- Holds 20 L of farm chemicals under a spraying drone, and is filled from either side.
- Datum: ground under the machine's centre; x across, y rearward, z up, in mm.
- Battery tray above: 146 wide, underside at z = 225; the battery spans y = −85 to 115.
- Frame: underside at z = 361, covering x = ±140 at mid-length. Leg sockets reach down to z = 307 at x = ±74 to ±120, y = −181 to −145 and 111 to 147.
- Four rubber mounts meet the sides at x = ±149, z = 200, y = −209 and 175. They give 2 mm each way.
- Pump bracket behind: fixed at x = ±45, z = 124 and 186, its face at y = 219. It stands on 14 mm bosses, welded to the tank's back after moulding.
- Outlet fitting: 42 × 25 face at (0, 30), with a 16 hole; the tank stays above z = 60.
- Strainers hang in 74 holes.
- Load: 200 N of liquid, tripled in a hard landing.
- 4,000 yearly.

This is a large closed vessel with a deep notch for the battery, needed 4,000 times a year. Rotational moulding makes it in one piece without a core, and HDPE resists farm chemicals and can be welded to its fittings. The wall is 2.5 mm. Main corners have radii of 10 to 50 mm, so that powder reaches them and the wall stays even.

The trunk is 298 mm wide and its top is at z = 302. That is 5 mm under the leg sockets. The movement on the mounts uses 2 mm, and 3 mm is left for the moulding's own error, which is a millimetre or more at this size. A top at z = 305 would leave nothing for that error, and the tank could strike the sockets. At z = 302 the tank still holds over 20 L. The well is 164 mm wide at its floor, which is at 213. That leaves 9 mm beside the tray and 12 mm below it, well over the mounts' 2 mm of movement. HDPE shrinks tight onto the block that forms the well, and would grip it if the walls were upright. So they have 2° of draft, which opens the well by 3 mm a side at the top; the wings' inner faces above it have the same angle.

The well takes volume, so two wings reach out to x = ±308 between the legs and rise to z = 344. They put the 74 mm filler holes at x = ±220, outside the frame, where a can reaches them. The bottom narrows to a keel at z = 65, so liquid gathers at the outlet. The filler holes are routed and the outlet drilled after moulding. The pump bracket's bosses are parts of their own, welded on after moulding, so the model below doesn't have them.

The part in FreeCAD (millimetres):

```python
"""Tank."""

import math

import FreeCAD as App
import Part
from FreeCAD import Vector

X, Y, Z = Vector(1, 0, 0), Vector(0, 1, 0), Vector(0, 0, 1)
SIDES = (-1, 1)


def mirrored(half):
    """The whole of an outline whose right half is given."""
    return [*half, *[(-p[0], *p[1:]) for p in reversed(half)]]


TANK_WALL, TANK_HALF, TANK_TOP, TANK_BACK, KEEL_Z = 2.5, 149, 302, 205, 65
TANK_SIDE = [(TANK_BACK, 20), (TANK_BACK, TANK_TOP, 24), (-228, TANK_TOP, 24), (-262, 190, 50), (-192, 20)]
TANK_BOTTOM = mirrored([(30, KEEL_Z, 18), (49, 89, 14), (81, 97, 18), (96, 153, 20), (340, 245), (340, 400)])
WING_PLAN, WING_TOP = [(100, -102, 34), (314, -82, 34), (314, 82, 34), (100, 102, 34)], 344  # the plan at the keel's height; the draft narrows it upward
TANK_EDGE_R, TANK_BLEND_R, TANK_CHINE_R = 18, 10, 12
TANK_PANEL, TANK_PANEL_DOWN, TANK_PANEL_DEPTH = (140, 44), 42, 2.5
WELL_HALF, WELL_FRONT, WELL_FLOOR = 82, -98, 213  # room for the battery, measured at the floor
DRAFT, BLOCK_H, BLOCK_FLARE = 2, 200, 7  # the tank shrinks onto the mould's block, which widens upward by 7 mm a side
FILLER_X = 220
FILLER_HOLE_D = 74
FILLERS = [Vector(s * FILLER_X, 0, WING_TOP) for s in SIDES]
OUTLET_Y = 30
OUTLET_D = 16


def outline(points, inset=0, z=0):
    """A closed outline, anticlockwise; a third number rounds that corner."""
    corners = []
    for i, point in enumerate(points):
        before, here, after = (Vector(p[0], p[1], z) for p in (points[i - 1], point, points(i + 1) if callable(points) else points[(i + 1) % len(points)]))
        u, w = (here - before).normalize(), (after - here).normalize()
        n1, n2 = Z.cross(u), Z.cross(w)
        corner = here + (n1 + n2) * (inset / (1 + n1.dot(n2)))
        if len(point) == 2:
            corners.append((corner,))
            continue
        convex = u.cross(w).z > 0
        radius = point[2] - inset if convex else point[2] + inset
        half_turn = u.getAngle(w) / 2
        reach = radius * math.tan(half_turn)
        middle = corner + (w - u).normalize() * (radius * (1 / math.cos(half_turn) - 1))
        corners.append((corner - u * reach, middle, corner + w * reach))
    edges = []
    for i, corner in enumerate(corners):
        edges.append(Part.LineSegment(corners[i - 1][-1], corner[0]).toShape())
        if len(corner) == 3:
            edges.append(Part.Arc(*corner).toShape())
    return Part.Wire(edges)


def oblong(width, height, radius=0, at=(0, 0)):
    corners = [(-1, -1), (1, -1), (1, 1), (-1, 1)]
    rounding = (radius,) if radius else ()
    return [(at[0] + i * width / 2, at[1] + j * height / 2, *rounding) for i, j in corners]


def pad(points, depth, inset=0, draft=0):
    """Extrudes a profile from the XY plane, narrowing by the draft."""
    base = outline(points, inset)
    if not draft:
        return Part.Face(base).extrude(Vector(0, 0, depth))
    end = outline(points, inset + abs(depth) * math.tan(math.radians(draft)), depth)
    return Part.makeLoft([base, end], True, True)


def tank_form(inset):
    """The tank's outside, or with the wall as inset its inside."""
    trunk = pad(TANK_SIDE, 2 * (TANK_HALF - inset), inset)
    trunk.Placement = App.Placement(Vector(inset - TANK_HALF, 0, 0), App.Rotation(Y, Z, X))
    flanks = [e for e in trunk.Edges if e.BoundBox.XLength < 1]
    trunk = trunk.makeFillet(TANK_EDGE_R - inset, [e for e in flanks if e.CenterOfMass.z > KEEL_Z])

    wing = pad(WING_PLAN, WING_TOP - KEEL_Z - inset, inset, DRAFT)
    wing.translate(Vector(0, 0, KEEL_Z))
    rim = [e for e in wing.Edges if e.BoundBox.ZMin > WING_TOP - inset - 1]
    wing = wing.makeFillet(TANK_EDGE_R - inset, rim)

    half, front = WELL_HALF + BLOCK_FLARE + inset, WELL_FRONT - BLOCK_FLARE - inset
    well = pad(oblong(2 * half, 400, at=(0, front + 200)), -BLOCK_H - inset, draft=DRAFT)
    well.translate(Vector(0, 0, WELL_FLOOR + BLOCK_H))
    well = well.makeFillet(TANK_CHINE_R + inset, well.Edges)

    bottom = pad(TANK_BOTTOM, 600, inset)
    bottom.Placement = App.Placement(Vector(0, 300, 0), App.Rotation(X, 90))
    form = trunk.fuse([wing, wing.mirror(Vector(0, 0, 0), X)]).removeSplitter()
    form = form.common(bottom)
    form = form.makeFillet(TANK_BLEND_R + inset, creases(form, hollow=True))
    form = form.makeFillet(TANK_CHINE_R - inset, creases(form))
    form = form.cut(well)
    form = form.makeFillet(TANK_BLEND_R - inset, creases(form))

    top, chin = (Vector(0, y, z) for y, z, _ in TANK_SIDE[2:4])
    down = (chin - top).normalize()
    inward = X.cross(down)
    panel = pad(oblong(TANK_PANEL[0] + inset, TANK_PANEL[1] + inset, 12), TANK_PANEL_DEPTH, draft=55)
    panel.Placement = App.Placement(top + down * TANK_PANEL_DOWN + inward * inset, App.Rotation(X, down, inward))
    return form.cut(panel)


def creases(part, hollow=False):
    """The sharp edges of a part: its ridges, or its valleys."""
    found = []
    for edge in part.Edges:
        faces = part.ancestorsOfType(edge, Part.Face)
        if len(faces) == 2:
            middle = edge.valueAt((edge.FirstParameter + edge.LastParameter) / 2)
            a, b = (f.normalAt(*f.Surface.parameter(middle)) for f in faces)
            if math.degrees(a.getAngle(b)) > 5:
                beside = middle + (a - b).normalize() * 0.5
                if part.isInside(beside, 1e-6, True) == hollow:
                    found.append(edge)
    return found


tank = tank_form(0).cut(tank_form(TANK_WALL))
for filler in FILLERS:
    tank = tank.cut(Part.makeCylinder(FILLER_HOLE_D / 2, 4 * TANK_WALL, filler - Z * (2 * TANK_WALL)))
tank = tank.cut(Part.makeCylinder(OUTLET_D / 2, 4 * TANK_WALL, Vector(0, OUTLET_Y, KEEL_Z - 2 * TANK_WALL)))

result = tank
Part.show(result)
```
